A cooling fan blows warm air out through a grille in an instrument's side wall. The gap between fan and wall needs a seal, to keep the air from spilling back into the case. One pattern should serve all round.

- The fan's frame is 80 x 80 mm, with a 76 mm bore and a flat outlet face.
- The wall has a step close to the level of the fan's centre. The seal may stay open within 5 mm above and below that centre.
- Above the step, the gap is 5.2 mm near the top of the fan and grows to 7.3 mm at one end near the step.
- Below the step it is 12.4 to 13.8 mm.
- The grille is centred on the fan. It has 13 upright slots, 3 mm wide, 72 mm tall and spaced at 6 mm.
- The wall comes on last, lowered from above across the seal, and must not push the fan out of place.
- The air is at about 59 °C.
- 3,000 pieces a year, three for each instrument.

The gap below the step is about twice the gap above it. A half ring 7 mm thick therefore does both jobs: one piece above, two stacked below. The upper piece is squeezed by up to 2.0 mm, at one corner where the gap is 5.0 mm, and leaves 0.3 mm open at one end. The lower pair, 14 mm together, is squeezed by 0.2 to 1.6 mm.

Each piece stops 5 mm short of the fan's centre line, so none of them lies across the step. That leaves a 10 mm opening on either side, which the seal is allowed.

The inside is 76 mm across, like the fan's bore, so the foam doesn't stand in the stream. The ring is 7 mm wide and overhangs the frame in the middle of each side, where the frame is only 2 mm wide. A strip that narrow and 7 mm tall would fold over.

Soft black foam presses only lightly on fan and wall. It is self-adhesive and laser cut, which needs no tool.

A ring alone wouldn't cover the grille's four corners. In each, the last slot runs about 9 mm past the ring and the next one 2 mm. Through these ends, about 120 mm² in all, warm air could come back into the case. The outline therefore also takes in the fan frame's 80 x 80 mm square, which reaches 2.5 mm past the outermost slots and 4 mm past their ends.

CAD program (CadQuery, mm):

```python
"""Fan foam. Half a ring between fan and grille, so that no warm air comes back; two lie below the wall's step."""

import cadquery as cq

FAN_SIZE = 80
FAN_BORE = 76
FAN_FOAM = 7

ring = cq.Workplane("XY").circle(FAN_BORE / 2 + FAN_FOAM).circle(FAN_BORE / 2).extrude(FAN_FOAM)
frame = cq.Workplane("XY").rect(FAN_SIZE, FAN_SIZE).circle(FAN_BORE / 2).extrude(FAN_FOAM)  # covers the slots' ends in the grille's corners
half = cq.Workplane("XY").center(0, FAN_SIZE / 2 + 5).rect(2 * FAN_SIZE, FAN_SIZE).extrude(FAN_FOAM)

result = ring.union(frame).intersect(half)
```
